This plate closes the bottom of an outdoor meter box and locks its three covers. Datum: middle, underside, rear face of the box; x across, y up, z forward.

The side walls are 670 apart inside and step inward from z 116; the back's inner face is z 1.5. All are welded to the plate. Covers centred on x 0 and ±233.5 rest with their inner face at z 133. They hang to y -1, with a notch 34 wide and up to y 2 at each centre; at the gutters their side flanges, between x ±127.75 and ±132.5, reach back to z 124.5. From each cover's centre, a 2 mm latch tongue at z 134.5 to 136.5 drops through between -8 and +8.5, to be padlocked below; a rivet tail, 6 across, sits behind the cover at +33, y 5.

Gutters 16 wide at x ±130 drain here; their tabs have 4.5 mm holes at z 100, 11 either side.

Optional conduit openings (x, z): 62.5 to 91.5 at 0, 62; 44 to 75.5 at ±233.5, 51; 22 to 35 at 82.5, 27; 22 at ±176, 27; an earth wire at -82.5, 27. Yearly need: 20,000.

The floor has to locate covers, take locks and let water out, all along its front edge. I stamp it from 1.5 mm galvanised steel and turn up 13 mm flanges on all four sides. The side flanges end at z 114, before the walls step in.

Three hasps, 32 mm wide, run out to z 141. Each has a 21 x 3.6 mm slot, which leaves 0.8 mm in front of and behind the tongue, and 3.7 mm of steel outside the slot.

The front flange gives the covers their stop at z 133. It is interrupted from 19 mm left to 41.5 mm right of each cover's centre, so the hasp can run out flat and the rivet's tail has room. It also stops at the gutters, where notches 9 mm wide let the water fall out and clear the covers' side flanges by at least 2 mm.

Four half-sheared pegs, 4 mm across and 0.8 high, locate the gutters' tabs for welding. The conduit openings are lanced rings on ties; the earth wire's is a small slug sheared most of the way through.

CAD program (build123d, mm):

```python
"""Floor. Flanges up; -y runs from the back to the front, where the three hasps stand out."""

from math import radians, tan
from build123d import *

WIDTH = 673
DEPTH = 130
T, R = 1.5, 1.5  # 16 gauge sheet and its inside bend radius
BEND = T + R
FRONT = T + DEPTH + R  # inner face of the covers
NEST = 0.25  # room at each side where roof and floor nest with the shell; the weld's electrodes close it
FLOOR_W, FLOOR_LIP, FLOOR_SIDE = WIDTH - 2 * (T + NEST), 13, 114
METER_X = 233.5
SEAM_X = 130
COVER_XS = (-METER_X, 0, METER_X)
HASP_RELIEF, SEAM_RELIEF, LIP_END = (-19, 41.5), 12, 330  # the floor's front lip stops at each hasp, rivet tail and gutter
LIP_EDGES = sorted([-LIP_END, LIP_END, *[x + dx for x in COVER_XS for dx in HASP_RELIEF],
                    *[x + dx for x in (-SEAM_X, SEAM_X) for dx in (-SEAM_RELIEF, SEAM_RELIEF)]])
LIPS = list(zip(LIP_EDGES[::2], LIP_EDGES[1::2]))
DRAIN_W, DRAIN_Z = 9, 122  # notch under each seam
HASP_W, HASP_Z, HASP_SLOT, HASP_SLOT_Z = 32, 141, (21, 3.6), 135.5
PEG_D = 4
PEG_H = 0.8
PEG_X = 11
PEG_Z = 100
PEGS = [(s * SEAM_X + dx, PEG_Z) for s in (-1, 1) for dx in (-PEG_X, PEG_X)]
KO_SET = 1.5  # degrees by which the halves of the rings lean out of the sheet
LANCE_W = 0.1  # a lanced cut has no width, and the paint seals it; it is drawn open
TIE_W, TIE_STEP = 3, 0.8  # two ties hold the slug, and wider ones each ring round it, so the inner ones break first
KO_LOAD, KO_SUPPLY, KO_SMALL = (75.5, 62.5, 50.5, 44), (91.5, 75.5, 62.5), (35, 28.5, 22)
KO_FLOOR = [(0, 62, KO_SUPPLY), (-METER_X, 51, KO_LOAD), (METER_X, 51, KO_LOAD), (82.5, 27, KO_SMALL),
            (-176, 27, (22,)), (176, 27, (22,))]
KO_GROUND, KO_GROUND_AT, KO_GROUND_H = 7.5, (-82.5, -27), 1.2  # a nail punches it out for the earth wire; 1/4 in


def mirrored(half):
    """A path that is symmetric about its first coordinate, from its right half."""
    return [(-u, v) for u, v in reversed(half)] + half


def channel(width, height, t=T):
    """Middle line of a channel of these outside sizes."""
    return mirrored([((width - t) / 2, t / 2), ((width - t) / 2, height)])


FLOOR_FLANGE = [(-2 * BEND, T / 2), (-T / 2, T / 2), (-T / 2, FLOOR_LIP)]


def bent(path, t, r, width):
    """A strip bent along its middle line in XZ, centred on y = 0."""
    with BuildPart() as strip:
        with BuildSketch(Plane.XZ):
            with BuildLine():
                FilletPolyline(*path, radius=r + t / 2)
            trace(line_width=t)
        extrude(amount=width / 2, both=True)
    return strip.part


def peg(d, h):
    """A cylinder that stands on z = 0."""
    return Solid.make_cylinder(d / 2, h)


def sheared(sheet, discs, h):
    """Pushes discs (place, diameter) h out of the sheet. Each place lies on the face that the punch meets."""
    with BuildPart() as formed:
        add(sheet)
        add([place * peg(d, h) for place, d in discs], mode=Mode.SUBTRACT)
        add([place * Pos(0, 0, T) * peg(d, h) for place, d in discs])
    return formed.part


def ties(sizes):
    """Each diameter of a knockout, and the width of the two ties that its cut leaves."""
    return [(d, TIE_W + TIE_STEP * k) for k, d in enumerate(sorted(sizes))][::-1]


def creases(sizes):
    """Diameter, distance from the line of the ties, and angle: of the rings' fold, and of that which lays the slug flat again."""
    root = ties(sizes)[0][1] / 2
    return [(sizes[0], root, -KO_SET), (sizes[-1], root + 2, KO_SET)][:len(sizes)]


def creased(d, folds):
    """A disc whose halves are bent along these folds."""
    knees = [root for _, root, _ in folds] + [d]
    under = mirrored([(y, sum(max(0, y - root) * tan(radians(angle)) for _, root, angle in folds)) for y in knees])
    with BuildPart() as disc:
        with BuildSketch(Plane.YZ):
            Polygon(*under, *[(y, z + T) for y, z in reversed(under)], align=None)
        extrude(amount=d, both=True)
        Cylinder(d / 2, 4 * T, mode=Mode.INTERSECT)
    return disc.part


def lance(d, tie):
    """The cut round a knockout, through the sheet from tie to tie."""
    with BuildPart() as cut:
        with BuildSketch():
            Circle((d + LANCE_W) / 2)
            Circle((d - LANCE_W) / 2, mode=Mode.SUBTRACT)
            Rectangle(2 * d, tie, mode=Mode.SUBTRACT)
        extrude(amount=2 * T, both=True)
    return cut.part


def knockout(sizes):
    """A disc of the sheet with concentric knockouts of these diameters, which twist out from the middle outward."""
    folds = creases(sizes)
    with BuildPart() as disc:
        add(peg(sizes[0] + T, T))
        for n, (d, _, _) in enumerate(folds, 1):
            Cylinder(d / 2, 4 * T, mode=Mode.SUBTRACT)
            add(creased(d, folds[:n]))
        add([lance(d, tie) for d, tie in ties(sizes)], mode=Mode.SUBTRACT)
    return disc.part


def knocked_out(sheet, knockouts):
    """Lances knockouts (place, diameters) in the sheet."""
    with BuildPart() as formed:
        add(sheet)
        add([place * peg(sizes[0] + T, T) for place, sizes in knockouts], mode=Mode.SUBTRACT)
        add([place * knockout(sizes) for place, sizes in knockouts])
    return formed.part


with BuildPart() as floor:
    with BuildSketch():
        with Locations((0, -(T + FRONT) / 2)):
            Rectangle(FLOOR_W - 2 * BEND, FRONT - T - 2 * BEND)
        with Locations(*[(x, 10 - HASP_Z) for x in COVER_XS]):
            RectangleRounded(HASP_W, 20, 3)
        with Locations(*[(x, -HASP_SLOT_Z) for x in COVER_XS]):
            SlotOverall(*HASP_SLOT, mode=Mode.SUBTRACT)
        with Locations((-SEAM_X, -FRONT), (SEAM_X, -FRONT)):
            Rectangle(DRAIN_W, 2 * (FRONT - DRAIN_Z), mode=Mode.SUBTRACT)
    extrude(amount=T)
    add(Pos(0, -(T + BEND + FLOOR_SIDE) / 2) * bent(channel(FLOOR_W, FLOOR_LIP), T, R, FLOOR_SIDE - T - BEND))
    add(Pos(0, -T) * Rot(0, 0, 90) * bent(FLOOR_FLANGE, T, R, FLOOR_W - 2 * BEND))
    add([Pos((left + right) / 2, -FRONT) * Rot(0, 0, -90) * bent(FLOOR_FLANGE, T, R, right - left) for left, right in LIPS])
part = sheared(floor.part, [(Pos(x, -z), PEG_D) for x, z in PEGS], PEG_H)
part = sheared(part, [(Pos(*KO_GROUND_AT), KO_GROUND)], KO_GROUND_H)

result = knocked_out(part, [(Pos(x, -z), sizes) for x, z, sizes in KO_FLOOR])
```
